- The straight forearm of a robot arm. Datum: its elbow end, z toward the wrist.
- At z = 0 it slides over a cast nose, 55.9 mm across and 25 mm long, on a body 66 mm across. The nose has three radial M5 threads at z = 12.5, at 30°, −30° and −90°.
- At z = 275 it meets the wrist housing, whose spigot is 67.95 mm across and 7.3 mm long. Eight M3 threads lie radially in it, 3.5 mm from its root, the first at 22.5°.
- No screw head may stand out, because a cable loom lies along the outside.
- Three wires with 4.6 mm plugs run through the inside.
- Peak bending moment at the elbow end: 200 N m.
- 50 a year.

Both ends need round, coaxial seats, so the part is turned from thick 6061 tube. It is 66 mm outside, flush with the cast body, and has a 54 mm bore.

At the elbow the bore opens to 56 mm for 26 mm, 1 mm deeper than the nose. The 0.1 mm of play takes adhesive. The wall left there is 5 mm, and the M5 countersinks go about 3.4 mm into it. They sink the heads by 0.5 mm at the middle, because the tube is round: at 0.2 mm, the rim of an 11.2 mm head would stand out by up to √(32.8² + 5.6²) − 33 = 0.27 mm on two sides. At 0.5 mm it lies 33 − √(32.5² + 5.6²) = 0.02 mm below the surface. Just past the nose, 200 N m makes 200,000 / 13,600 = 15 MPa.

The wrist's spigot is wider than the tube's own bore. The end therefore swells to a collar 76 mm across and 11 mm long, with a socket of 68 mm, 7.5 mm deep. That leaves 4 mm of wall round the spigot, enough to sink the M3 heads. A short cone leads up to the collar.

The part in FreeCAD (millimetres):

```python
"""Forearm tube."""

import math
import FreeCAD as App
import Part
from FreeCAD import Vector

FOREARM = 376
JOINT_GAP = 0.5


class SMALL:
    ring = 8
    ring_screw = 3
    ring_count = 8
    socket_floor = -1


class WRIST:
    shoulder = 47
    spigot = 68


class BEND:
    reach = 54
    lap = 25
    nose = 56


LAP_SCREWS = (30, -30, -90)  # degrees round z, from x; they clock the forearm tube and back its bond


class FORE_TUBE:
    d = 66
    bore = 54
    collar = 76
    length = FOREARM - BEND.reach - WRIST.shoulder


CLEARANCE = {2.5: 2.9, 3: 3.4, 4: 4.5, 5: 5.5, 6: 6.6, 8: 9, 10: 11}
SUNK_HEAD = 2.24
SUNK = 0.2
LAP_SUNK = 0.5  # on the round tube the rim of an M5 head stands 0.48 mm further out than its middle
Z = Vector(0, 0, 1)


def polar(r, angle):
    return r * math.cos(math.radians(angle)), r * math.sin(math.radians(angle))


def outward(d, angle, z):
    """A place on a cylinder of diameter d, looking outward."""
    return App.Placement(Vector(*polar(d / 2, angle), z), App.Rotation(Z, Vector(*polar(1, angle), 0)))


def radial(d, count, z):
    """Places round a cylinder of diameter d, looking outward."""
    return [outward(d, 360 * (k + 0.5) / count, z) for k in range(count)]


def lathe_section(points):
    """The half section of a round piece, from (diameter, z) corners; a third number chamfers that corner, or rounds it if negative."""
    corners = [Vector(p[0] / 2, 0, p[1]) for p in points]
    pieces = []  # the points that each corner leaves on the outline
    for i, p in enumerate(points):
        corner = corners[i]
        size = p[2] if len(p) > 2 else 0
        if size == 0:
            pieces.append([corner])
            continue
        back = (corners[i - 1] - corner).normalize()
        ahead = (corners[(i + 1) % len(corners)] - corner).normalize()
        if size > 0:
            pieces.append([corner + back * size, corner + ahead * size])
        else:
            r, half = -size, back.getAngle(ahead) / 2
            setback = r / math.tan(half)
            middle = corner + (back + ahead).normalize() * (r / math.sin(half) - r)
            pieces.append([corner + back * setback, middle, corner + ahead * setback])
    edges = []
    for i, piece in enumerate(pieces):
        edges.append(Part.makeLine(pieces[i - 1][-1], piece[0]))
        if len(piece) == 2:
            edges.append(Part.makeLine(*piece))
        elif len(piece) == 3:
            edges.append(Part.Arc(*piece).toShape())
    return Part.Face(Part.Wire(edges))


def turned(points):
    return lathe_section(points).revolve(Vector(0, 0, 0), Z, 360)


def countersunk(d, depth, sunk=SUNK):
    """sunk: how far the head's top lies below the place."""
    top, hole = SUNK_HEAD * d + 2 * sunk + 0.2, CLEARANCE[d]
    return turned([(0, -depth), (hole, -depth), (hole, 0.1 - (top - hole) / 2), (top, 0.1), (0, 0.1)])


def spigot_length(d):
    return d.ring + JOINT_GAP + d.socket_floor - 0.2


def ring_screws(d, outside, face=0, way=1):
    """They stand beyond the face on which the two modules meet."""
    return radial(outside, d.ring_count, face + way * (d.ring / 2 - 0.5))


def lap_screws(d):
    return [outward(d, angle, BEND.lap / 2) for angle in LAP_SCREWS]


t, d = FORE_TUBE, SMALL
collar, floor = t.length - d.ring - 3, t.length - spigot_length(d) - 0.2
tube = turned([
    (BEND.nose, 0, 0.3), (t.d, 0, 0.3), (t.d, collar - 8, -8), (t.collar - 4, collar), (t.collar, collar, 0.5), (t.collar, t.length, 0.3),
    (WRIST.spigot, t.length, 0.3), (WRIST.spigot, floor), (t.bore, floor), (t.bore, BEND.lap + 1), (BEND.nose, BEND.lap + 1)])

ring_hole = countersunk(d.ring_screw, (t.collar - WRIST.spigot) / 2 + 1)
lap_hole = countersunk(5, (t.d - BEND.nose) / 2 + 1, LAP_SUNK)
holes = [ring_hole.transformed(place.toMatrix()) for place in ring_screws(d, t.collar, t.length, -1)]
holes += [lap_hole.transformed(place.toMatrix()) for place in lap_screws(t.d)]

result = tube.cut(holes)
Part.show(result)
```
